This shaft carries and turns the butterfly disc of an engine's throttle. Positions are in mm from the air bore's axis, positive toward the gear.

- Runs in two ball bearings of 8 mm bore, at -39.5 to -34.5 and 38.5 to 43.5; it is pushed through both from the gear end.
- An 8 mm lip seal sits at 35 to 38.
- Holds a disc 1.52 mm thick and 51.9 mm across, with two M2.5 x 6 pan head screws (head 5 mm across) at -11 and +13.
- A plastic gear is moulded round it from 43.5 to 55.5. It passes 2.3 N m, must not creep along, and bears on the bearing at 43.5.
- A push-on clip for 8 mm shafts grips out to -42.2; a cap's floor lies at -43.5.
- Air loads the disc with 190 N.
- Aluminium housing, 20 to 140 °C; heat may shift the disc by 0.05 mm at most, of which the gear's hub takes 0.02.
- 200,000 a year.

Heat picks the material. Over 43.5 mm and 120 K, stainless 303 lags the aluminium housing by 0.024 mm; carbon steel would lag by 0.05. It is also free-cutting.

The shaft is turned from bar and ground to 7.99 mm, so that it slides through both bearings. It is 99 mm long with 0.6 mm chamfers.

Saw cuts from both sides meet in a 1.6 mm slot for the disc. At the surface the slot ends 31 mm from the bore's axis, short of bearing and seal. Its edges pass through the seal's lip at assembly, so the shaft is tumbled. The cheeks are 3.2 mm thick: one has 6.35 mm spot faces for the screw heads, the other the threads.

For the gear there are flats 6 mm across, from 47 to the end, which take the torque. A groove 6.6 mm in diameter and 2.5 wide starts 1 mm behind the hub's thrust face and stops the gear creeping. So close to that face, little plastic can grow and push the disc aside.

The model, in OpenSCAD:

```openscad
// Shaft.

$fn = 96;

SHAFT_D = 7.99;
SHAFT_YS = [-43, 56];
SHAFT_EDGE = 0.6;
PLATE_SCREW_YS = [-11, 13];
SLOT_W = 1.6;
SAW_D = 16;
SAW_RUN = 24;
SAW_DEPTH = 4.3;
// seats of the plate screws
SPOT_D = 6.35;
SPOT_Z = 2.3;
SCREW_HOLE = 2.7;
PLATE_SCREW = [2.5, 5, 2.1];
FLATS = 6;
FLATS_Y = 47;
KEY_GROOVE = [6.6, 44.5, 2.5];  // the groove's diameter, start and width; it holds the hub next to its thrust face

eps = 0.01;
r = SHAFT_D / 2;
front = SHAFT_YS[0];
back = SHAFT_YS[1];

// The round shaft along y, with its chamfered ends and the key groove.
module turned_shaft() {
    groove_r = KEY_GROOVE[0] / 2;
    groove_start = KEY_GROOVE[1];
    groove_end = groove_start + KEY_GROOVE[2];

    rotate([-90, 0, 0])
        rotate_extrude()
            polygon([
                [0, front],
                [r - SHAFT_EDGE, front],
                [r, front + SHAFT_EDGE],
                [r, groove_start],
                [groove_r, groove_start],
                [groove_r, groove_end],
                [r, groove_end],
                [r, back - SHAFT_EDGE],
                [r - SHAFT_EDGE, back],
                [0, back]
            ]);
}

// The sweep of the saw blade, which runs along y.
module saw() {
    hull()
        for (y = [-SAW_RUN, SAW_RUN])
            translate([0, y, 0])
                cylinder(d = SAW_D, h = SLOT_W, center = true);
}

module flat() {
    translate([-SHAFT_D / 2, FLATS_Y, -SHAFT_D / 2])
        cube([SHAFT_D, back - FLATS_Y + eps, SHAFT_D]);
}

// Thread below the slot, clearance hole above it and the seat of the head.
module plate_screw_hole() {
    translate([0, 0, -SHAFT_D])
        cylinder(d = PLATE_SCREW[0], h = SHAFT_D + eps);
    cylinder(d = SCREW_HOLE, h = SHAFT_D);
    translate([0, 0, SPOT_Z])
        cylinder(d = SPOT_D, h = SHAFT_D);
}

module shaft() {
    difference() {
        turned_shaft();

        for (way = [1, -1]) {
            translate([way * (r + SAW_D / 2 - SAW_DEPTH), 0, 0])
                saw();
            translate([way * (FLATS + SHAFT_D) / 2, 0, 0])
                flat();
        }

        for (y = PLATE_SCREW_YS)
            translate([0, y, 0])
                plate_screw_hole();
    }
}

shaft();
```
